A power converter that loses 70 W sits on this heat sink, which must keep its seat below 85 °C with 3.5 l/s of air at 40 °C drawn along the case floor, 25 mm below the seat. From the seat's centre, y towards the air inlet, the 61.5 x 117.3 mm converter is centred at (0, 42) with M3 screws on 50.8 x 106.7 mm that reach 6.5 mm below the seat; a temperature sensor's M3 screw is at (16.5, 108), posts with 6 mm M3 studs carry a circuit board at x = ±40, y = -102, 8 and 102, and M4 screws come 8.5 mm up through the floor at (±40, ±80). Floor pegs 0.8 mm high locate one side and the inlet end, neighbours leave 88.7 x 242 mm, and 2,000 are made a year.

With the fins pointing down, the floor closes their gaps into tunnels and the air cannot escape them. The sink is 88 x 240 x 25 mm, extruded in 6063-T6, sawn, and milled flat where the converter sits.

Eleven gaps, 4.5 mm wide and 19 deep, give 11 x (19 + 19 + 4.5) x 240 = 112,000 mm² of surface. Air passes at 0.0035 / 0.00094 = 3.7 m/s and warms by 70 / (0.0035 x 1.15 x 1,005) = 17 K. At that speed the flow is laminar and takes up only about 23 W/m²K, so I estimate the seat at 40 + 17 / 2 + 70 / (23 x 0.112) = 76 °C, and a few degrees more under the converter, which heats only half the length. The 85 °C limit is 9 K above the 76 °C, which leaves room for those few degrees. The estimate is still to be tested, as is the air flow through such narrow gaps. Nine gaps of 6 mm would have 95,000 mm² at about 19 W/m²K, reach 87 °C and miss the limit by 2 K or more. At a pitch of 6.35 mm the converter's screws meet gaps; the sensor's screw meets the edge of a fin, so its hole is drilled 8 mm deep, with 5.5 mm of thread. A depth of 4.2 times the width keeps the extrusion die's tongues sturdy.

The base is 6 mm thick, which gives the converter's M3 screws 12 pitches. Their holes open into gaps, so the screw ends have room.

The floor screws thread into fins from below. The two outer fins are therefore 10 mm thick, against 1.85 mm for the others, and take the posts' blind threads too. Fin tips are rounded by only 0.5 mm, so the side pegs still find a flat face.

The part in CadQuery (millimetres):

```python
"""Supply heat sink."""

import cadquery as cq


def corners(w, h, at=(0, 0)):
    return [(at[0] + i * w / 2, at[1] + j * h / 2) for i, j in ((-1, -1), (1, -1), (1, 1), (-1, 1))]


SINK_W, SINK_L, SINK_H, SINK_BASE, FIN_PITCH, FIN_GAP, FIN_GAPS = 88, 240, 25, 6, 6.35, 4.5, 11
TIER_HOLES = [(x, y) for x in (-40, 40) for y in (-102, 8, 102)]
SINK_FEET = corners(80, 160)
PROBE_AT = (16.5, 108)
BRICK_AT = (0, 42)
BRICK_PITCH = (50.8, 106.7)
BRICK_SCREWS = corners(*BRICK_PITCH, BRICK_AT)
SPACER_TAP, PROBE_TAP, FOOT_TAP, TAP_RUNOUT = 8, 5.5, 10, 2.5
FIN_ROOT_R, FIN_TIP_R = 0.7, 0.5  # the converter's holes open between the root radii

part = (
    cq.Workplane("XY", origin=(0, 0, -SINK_H))
    .box(SINK_W, SINK_L, SINK_H, centered=(True, True, False))
    .faces("<Z")
    .workplane(origin=(0, 0, 0))
    .rarray(FIN_PITCH, 1, FIN_GAPS, 1)
    .rect(FIN_GAP, SINK_L)
    .cutBlind(-(SINK_H - SINK_BASE))
)
part = part.edges("|Y").edges("not(<Z or >Z)").fillet(FIN_ROOT_R)
part = part.faces("<Z").edges("|Y").fillet(FIN_TIP_R)

part = (
    part.faces(">Z")
    .workplane(origin=(0, 0, 0))
    .pushPoints(BRICK_SCREWS)
    .hole(2 * 1.5, SINK_BASE)
)
part = (  # the sensor's hole runs into the edge of a fin
    part.faces(">Z")
    .workplane(origin=(0, 0, 0))
    .pushPoints([PROBE_AT])
    .cboreHole(2 * 1.25, 2 * 1.5, PROBE_TAP, PROBE_TAP + TAP_RUNOUT)
)
part = (
    part.faces(">Z")
    .workplane(origin=(0, 0, 0))
    .pushPoints(TIER_HOLES)
    .cboreHole(2 * 1.25, 2 * 1.5, SPACER_TAP, SPACER_TAP + TAP_RUNOUT)
)
part = (
    part.faces("<Z")
    .workplane(origin=(0, 0, 0))
    .pushPoints(SINK_FEET)
    .cboreHole(2 * 1.65, 2 * 2, FOOT_TAP, FOOT_TAP + TAP_RUNOUT)
)

result = part
```
